This plate closes the gearbox in a cleaning robot's left wheel arm and carries motor, axle and pivot. 300,000 a year; wet grit outside.

Datum: motor axis at the gear case's joint face; x toward the axle, y down, z toward the motor.
- Motor: 24.4 × 30.8, boss 8, two M3 holes 17 apart along y.
- Gear pins: 2 mm at x 14; 3 mm at x 31.5, whose pinion (radius 5.9) reaches z 7.9.
- Axle at x 52.3: 5 mm, with a 4.5 knurled tip from z 4.3 down to −5.6; its head, at z 18.4, keeps the wheel on, whose hub ends at z 18.2.
- Wheel: end face at z 2.8; its ring gear leaves radius 25.1 free up to z 10.2. A 1.2 felt seals it at radii 27.4 to 29.9.
- Pivot pin: 4 mm at (7.4, 21.9); chassis bearing at z 25.8.
- Case screws, 2.2: (−9, 0), (14.5, 17), (59, −5.5).
- Upper stop: a rib 30 above the axle.
- Lower stop: an edge of the wheel's housing, which meets the motor's cradle, 14 from the motor's axis, at z 26.3 to 28.1.
- Wheel spring: hooked on a pin of the gear case at (−0.7, −20), which ends at z 0; the plate shuts that end, so that the hook stays on.

Worst load: 40 N on the tyre at z 13.8.

One moulding has to hold gears, axle and pivot in line, so it is nylon with 30% glass, for stiffness.

The plate is 1.8 thick. That leaves 1.0 to the wheel's face, so the 1.2 felt is squeezed by 0.2 as drawn. That does not last: the axle's head stands 0.2 off the wheel's hub, and the felt can push the wheel out until no squeeze is left. The axle must be pressed in 0.2 deeper, its head at z 18.2; its tip then ends at z −5.8, still inside the boss. Round the axle the plate grows to a shield of 30 radius, which backs the felt and rests on the upper stop.

The axle's boss runs from z −6 to 10, just short of the wheel. At its foot the tyre's load gives 40 N × 12 mm / 120 mm³ = 4 MPa. The seat for the knurled tip decides whether the wheel runs square, so it is cored small, then drilled and reamed in a jig.

A hood inside the ring gear covers the last pinion and holds the far end of its pin. Its window leans 3.5° so that the mould's halves can shut there. A cradle 26.5 high surrounds the motor, and a web ties it to the pivot's boss, which ends 0.2 from the chassis.

The model, in CadQuery:

```python
"""Left arm plate."""

from math import acos, atan2, cos, degrees, dist, hypot, radians, sin, tan
import cadquery as cq

DRAFT = 0.7
WALL = 1.8
COVE, RIB_COVE = 0.9, 0.6          # radius of the inside corners between walls, and at the roots of ribs
SHUT_OFF = 3.5                     # lean of the faces on which a mould's halves shut
PILOT = {2.2: 1.7, 2.9: 2.25}      # cored holes for the thread-forming screws ST2.2 and ST2.9
PINION, A_WHEEL, A_PINION, B_WHEEL, B_PINION = (0.5, 12), (0.5, 44), (0.7, 12), (0.7, 38), (0.8, 12)
RING_GEAR = (0.8, 64)
A_U = PINION[0] * (PINION[1] + A_WHEEL[1]) / 2      # u: along a gearbox from its motor's axis
B_U = A_U + A_PINION[0] * (A_PINION[1] + B_WHEEL[1]) / 2
WHEEL_U = B_U + B_PINION[0] * (RING_GEAR[1] - B_PINION[1]) / 2
MOTOR_D = 24.4
FACE_370 = (8, 2, 3, 17)
MOTOR_EDGE = 0.8
SMALL_HUB, LARGE_HUB = (2.1, 3.4), (2.7, 4)          # a gear's thrust hub runs inside the first radius; its gate lies between the two
PIN_PRESS = 0.02
TYRE_R = 36
AXLE_Y = -1
ARM_X = 134.8
ARM_RISE = 15
ARM_MOTOR = (AXLE_Y - WHEEL_U * cos(radians(ARM_RISE)), TYRE_R + WHEEL_U * sin(radians(ARM_RISE)))
ARM_PIVOT = (-50, 26.5)
HORN = (-47, 69)
ARM_SCREWS = [(-9, 0), (14.5, -17), (59, 5.5)]
CRADLE_R, SHIELD_R, FELT_R = 14, 30, (27.4, 29.9)  # a felt ring shuts the ring gear in
STEM_D = 5
STEM_TIP = 4.5
AXLE_BOSS, AXLE_STEP = (-6, 10), 3.8


def polar(radius, angle, about=(0, 0)):
    """A point at an angle from +x."""
    return about[0] + radius * cos(radians(angle)), about[1] + radius * sin(radians(angle))


def belt(circles):
    """The outline of a belt round circles (x, y, radius), given anticlockwise."""
    pairs = list(zip(circles, circles[1:] + circles[:1]))
    normals = [degrees(atan2(b[1] - a[1], b[0] - a[0]) - acos((a[2] - b[2]) / dist(a[:2], b[:2]))) for a, b in pairs]
    path = cq.Workplane("XY").moveTo(*polar(circles[-1][2], normals[-1], circles[-1]))
    for circle, start, end in zip(circles, normals[-1:] + normals[:-1], normals):
        first, middle, last = [polar(circle[2], start + (end - start) % 360 * k / 2, circle) for k in range(3)]
        path = path.lineTo(*first).threePointArc(middle, last)
    return path.close()


def discs(diameter, places, z0, z1):
    """Straight round pegs from z0 to z1."""
    return cq.Workplane("XY", origin=(0, 0, z0)).pushPoints(places).circle(diameter / 2).extrude(z1 - z0)


def cones(diameter, places, z0, z1, draft=DRAFT):
    """Round pegs with the diameter at z0, which narrow by the draft on the way to z1."""
    height = abs(z1 - z0)
    peg = cq.Solid.makeCone(
        diameter / 2, diameter / 2 - height * tan(radians(draft)), height, cq.Vector(0, 0, z0), cq.Vector(0, 0, z1 - z0)
    )
    return cq.Workplane("XY").pushPoints(places).eachpoint(lambda loc: peg.moved(loc), True)


def cove(foot, draft, radius):
    """Start, middle and end of the fillet between the plate and a drafted wall that stands at foot."""
    centre = (foot + radius / tan(radians(45 + draft / 2)), WALL + radius)
    return [polar(radius, angle, centre) for angle in (270, 225 + draft / 2, 180 + draft)]


def boss(radius, at, top, draft, root):
    """A round boss on the plate, with a fillet round its foot."""
    start, middle, end = cove(radius, draft, root)
    return (
        cq.Workplane("XZ", origin=(at[0], at[1], 0))
        .moveTo(0, WALL)
        .lineTo(*start)
        .threePointArc(middle, end)
        .lineTo(radius - (top - WALL) * tan(radians(draft)), top)
        .lineTo(0, top)
        .close()
        .revolve(360, (0, 0), (0, 1))
    )


def rib(a, b, width, top, draft, root):
    """A rib on the plate from a to b, with fillets along its foot."""
    length = dist(a, b)
    way = ((b[0] - a[0]) / length, (b[1] - a[1]) / length)
    start, middle, end = cove(width / 2, draft, root)
    crest = width / 2 - (top - WALL) * tan(radians(draft))
    return (
        cq.Workplane(cq.Plane((a[0], a[1], 0), (-way[1], way[0], 0), (way[0], way[1], 0)))
        .moveTo(*start)
        .threePointArc(middle, end)
        .lineTo(crest, top)
        .lineTo(-crest, top)
        .lineTo(-end[0], end[1])
        .threePointArc((-middle[0], middle[1]), (-start[0], start[1]))
        .close()
        .extrude(length)
    )


def flat(frame, *point):
    """Where a point of the product lies in a frame's plane."""
    return frame.toLocalCoords(cq.Vector(*point)).toTuple()[:2]


def gate_relief(hub, u, face):
    """A ring sunk into the wall that a gear's hub runs on, so that the scar of its gate stays free."""
    return cq.Workplane("XY", origin=(u, 0, face)).circle(hub[1] + 0.4).circle(hub[0]).extrude(0.6)


ARM_WAY = (0, cos(radians(ARM_RISE)), -sin(radians(ARM_RISE)))
ARM = cq.Plane((-ARM_X, *ARM_MOTOR), ARM_WAY, (1, 0, 0))
KNUCKLE, HORN_AT = flat(ARM, 0, *ARM_PIVOT), flat(ARM, 0, *HORN)
ARM_CIRCLES = [(*KNUCKLE, 4.5), (WHEEL_U, 0, 13.5), (B_U, 0, 16.4), (0, 0, 14.6)]
HORN_PLAN = [(*HORN_AT, 3.4), (HORN_AT[0], 12, 6)]

axle, second = (WHEEL_U, 0), (B_U, 0)

# The plate that shuts a gearbox and carries its motor, above z = 0.
plate = (
    belt(ARM_CIRCLES)
    .extrude(WALL)
    .union(discs(2 * SHIELD_R, [axle], 0, WALL))
    .union(belt(HORN_PLAN).extrude(WALL))
    .union(discs(8.2, ARM_SCREWS, 0, WALL))
    .union(cones(4.8, ARM_SCREWS, 0, -4))
    .cut(cones(PILOT[2.2] + 0.05, ARM_SCREWS, -4, WALL, 0.5))
    .cut(discs(FACE_370[0] + 0.1, [(0, 0)], 0, WALL))  # the motor's boss
    .cut(discs(FACE_370[2] + 0.2, [(0, -FACE_370[3] / 2), (0, FACE_370[3] / 2)], 0, WALL))
    .cut(discs(2 - PIN_PRESS, [(A_U, 0)], 0, WALL))
)

# cradle round the motor, and the pivot's boss
room = belt(ARM_CIRCLES).extrude(30)
web_start = polar(13.9, degrees(atan2(KNUCKLE[1], KNUCKLE[0])))
plate = (
    plate.union(boss(CRADLE_R + 0.3, (0, 0), 28.3, 0.6, COVE).intersect(room))
    .union(boss(4, KNUCKLE, 25.6, 0.6, 0.4).intersect(room))
    .union(rib(web_start, KNUCKLE, 2, 25.6, 0.6, RIB_COVE))
    .cut(cones(MOTOR_D + 0.8, [(0, 0)], 28.3, WALL, 0.6).faces("<Z").edges().fillet(MOTOR_EDGE))
    .cut(cones(2 * 2.19, [KNUCKLE], 25.6, 0, 0.5))
)

# locates the felt
inner, outer = FELT_R[0] - 1.3, FELT_R[0] - 0.1
felt_rim = (
    cq.Workplane("XY", origin=(0, 0, WALL))
    .moveTo(*polar(inner, -160, axle))
    .lineTo(*polar(outer, -160, axle))
    .threePointArc(polar(outer, 0, axle), polar(outer, 160, axle))
    .lineTo(*polar(inner, 160, axle))
    .threePointArc(polar(inner, 0, axle), polar(inner, -160, axle))
    .close()
    .extrude(0.6)
)

stem_mouth = cq.Solid.makeCone(
    STEM_D / 2 - 0.1, STEM_D / 2 + 0.5, 0.8, cq.Vector(*axle, AXLE_BOSS[1] - 0.8), cq.Vector(0, 0, 1)
)
plate = (
    plate.union(felt_rim)
    .union(boss(5.4, axle, AXLE_BOSS[1], DRAFT, COVE))
    .union(cones(2 * 4.6, [axle], 0, AXLE_BOSS[0]))
    .cut(discs(STEM_TIP - 0.03, [axle], *AXLE_BOSS))  # reamed, for the axle's knurled tip
    .cut(cones(STEM_D + 0.12, [axle], AXLE_BOSS[1], AXLE_STEP, 0.5))
    .cut(cq.Workplane(obj=stem_mouth))
)

# The room that the wheel's teeth leave for the hood; the pinion's window lies in its leaning side.
inside_ring_gear = (
    cq.Workplane("XY")
    .polyline([polar(24.7, a, axle) for a in (90, 159, 173, 187, 201, 270)])
    .close()
    .extrude(10, taper=SHUT_OFF)
)
plate = (
    plate.union(cones(2 * 8, [second], WALL, 9.8).intersect(inside_ring_gear))  # hood over the last pinion
    .cut(cones(2 * 6.4, [second], 0, 7.95, 0.5))
    .cut(discs(3 - PIN_PRESS, [second], 7.95, 9.8))
    .cut(gate_relief(SMALL_HUB, A_U, 0))
    .cut(gate_relief(LARGE_HUB, B_U, 7.95))
)

result = plate.mirror("XZ")
```
